When the throwing arm of a combat robot is shut, it stands on two round steel pads, 30 mm across, which press through a 2 mm aluminium roof onto the frame. Each pad should land on a 25 mm square upright post, but its centre lies 11 mm outside the post's outer face, in line with the post fore and aft; this part must support the overhanging side of the pad, level with the post's top, and pass its load into the post. With an opponent lying on it, the arm puts about 1.3 kN on each pad, and two of these parts are needed a year.

The pad reaches 11 + 15 = 26 mm beyond the post. A 28 mm stub of tube, welded to the post's outer face, covers that reach with 2 mm to spare. Fore and aft the 30 mm pad hangs over the 25 mm tube by 2.5 mm a side, which does no harm, as the pad is stiff steel.

The stub is 25 x 25 x 1.5 mm box tube in S355. Its width matches the post, so the side faces run flush, and its 25 mm depth gives a tall weld to carry the moment. Even if the stub took the whole load, 1.3 kN × 11 mm = 14 N m on about 0.97 cm³ is only 15 MPa. Strength is not the issue; a flat top under the thin roof is, and the tube gives it without machining. Only the weld across the top must be ground flush, because the pad lies over it.

Both ends are sawn square. There are no holes, because the pad only rests here.

The model, in CadQuery:

```python
"""Foot rest. It widens the post's head under the arm's foot.

X runs outward from the post's outer face, and the post's top lies at Z = 12.5.
"""

import cadquery as cq

RAIL = 50
RAIL_Y = 168
RAIL_INNER, RAIL_OUTER = RAIL_Y - RAIL / 2, RAIL_Y + RAIL / 2
BUSH_FLANGE_T = 2.5
LUG_Y = RAIL_INNER - BUSH_FLANGE_T - 0.5  # the post's inner face, from the robot's centre plane
TUBE, TUBE_WALL, TUBE_CORNER = 25, 1.5, 3
POST_Y = LUG_Y + TUBE / 2  # the post's centre line
REST_L = RAIL_OUTER - POST_Y - TUBE / 2
size = TUBE
wall = TUBE_WALL
corner = TUBE_CORNER
length = REST_L

bore = (
    cq.Workplane("YZ")
    .rect(size - 2 * wall, size - 2 * wall)
    .extrude(length)
    .edges("|X")
    .fillet(corner - wall)
)
tube = (
    cq.Workplane("YZ")
    .rect(size, size)
    .extrude(length)
    .edges("|X")
    .fillet(corner)
    .cut(bore)
)

result = tube
```
